- With this crank an operator sets the height of a drill's table finely. It must stand still while a motor turns the same worm shaft, and engage when pushed in by 8 mm.
- Datum: the shaft's end face, distances measured inward.
- Shaft: 11.95 mm thick for 36 mm, with a cross pin 4 mm thick and 24 mm long at 30 mm. An 18 mm washer on the end face retains the crank.
- A spring, 25.2 mm inside and 28 outside, pushes it outward.
- The motor's cooling fins, beside the shaft, come up to 24.7 mm.
- A bought handle has an M8 thread 11 mm long.
- Torque: up to 13.3 N m, of which 4.8 kN × 17.5 mm / 40 / 0.4 = 5.3 lift the loaded table and 8 slip the motor's clutch.
- Oily hands, coolant, chips. Make 300 a year.

Engaging by a push needs no separate clutch. The hub is 24 mm long and has a slot across its inner face, 4.8 mm wide and 4 mm deep. At rest the spring holds that face 4 mm off the cross pin; pushed in by 8 mm, the slot drops over the pin to its floor. A hub diameter of 28 mm covers the 24 mm pin and gives the spring its seat.

The arm is only 12 mm thick and lies in the outer half of the hub. Pushed in, it passes the motor's fins by 4.7 mm; an arm as deep as the hub would strike them. The 12 mm also take the handle's whole thread.

With the handle at 125 mm, 13.3 N m ask 106 N of the hand.

It is milled from C45 in one piece, with 10 mm radii where the 22 mm wide arm meets the hub, and blackened.

CAD program (FreeCAD, mm):

```python
"""Lift crank. z = 0 is the hub's inner face, and z points outward: at rest the shaft's end face lies at z = 24."""

import math

import FreeCAD as App
import Part
from FreeCAD import Vector

KNOB_THREAD = 8
CRANK_R = 125
CRANK_ARM = 12
CRANK_W = 22
CRANK_HUB_D = 28
CRANK_HUB = 24
DOG_BORE = 12
DOG_SLOT = 4.763
DOG_DEPTH = 4


def dog_slot():
    """Takes the shaft's cross pin."""
    return Part.makeBox(30, DOG_SLOT, DOG_DEPTH, Vector(-15, -DOG_SLOT / 2, 0))


hub = Part.makeCylinder(CRANK_HUB_D / 2, CRANK_HUB)

# The arm starts inside the hub and ends in a half round about the handle's thread
w = CRANK_W / 2
p1 = Vector(-w, 0, CRANK_ARM)
p2 = Vector(w, 0, CRANK_ARM)
p3 = Vector(w, CRANK_R, CRANK_ARM)
p4 = Vector(0, CRANK_R + w, CRANK_ARM)
p5 = Vector(-w, CRANK_R, CRANK_ARM)
profile = Part.Wire([
    Part.LineSegment(p1, p2).toShape(),
    Part.LineSegment(p2, p3).toShape(),
    Part.Arc(p3, p4, p5).toShape(),
    Part.LineSegment(p5, p1).toShape(),
])
arm = Part.Face(profile).extrude(Vector(0, 0, CRANK_HUB - CRANK_ARM))
crank = hub.fuse(arm).removeSplitter()

# The upright edges where the sides of the arm meet the hub
corner_y = math.sqrt((CRANK_HUB_D / 2) ** 2 - w ** 2)
corners = [
    e for e in crank.Edges
    if e.BoundBox.ZLength > 1
    and abs(abs(e.CenterOfMass.x) - w) < 0.01
    and abs(e.CenterOfMass.y - corner_y) < 0.01
]
crank = crank.makeFillet(10, corners)

crank = crank.cut(Part.makeCylinder(DOG_BORE / 2, CRANK_HUB))
crank = crank.cut(dog_slot())
crank = crank.cut(Part.makeCylinder(KNOB_THREAD / 2, CRANK_HUB - CRANK_ARM, Vector(0, CRANK_R, CRANK_ARM)))

result = crank
Part.show(result)
```
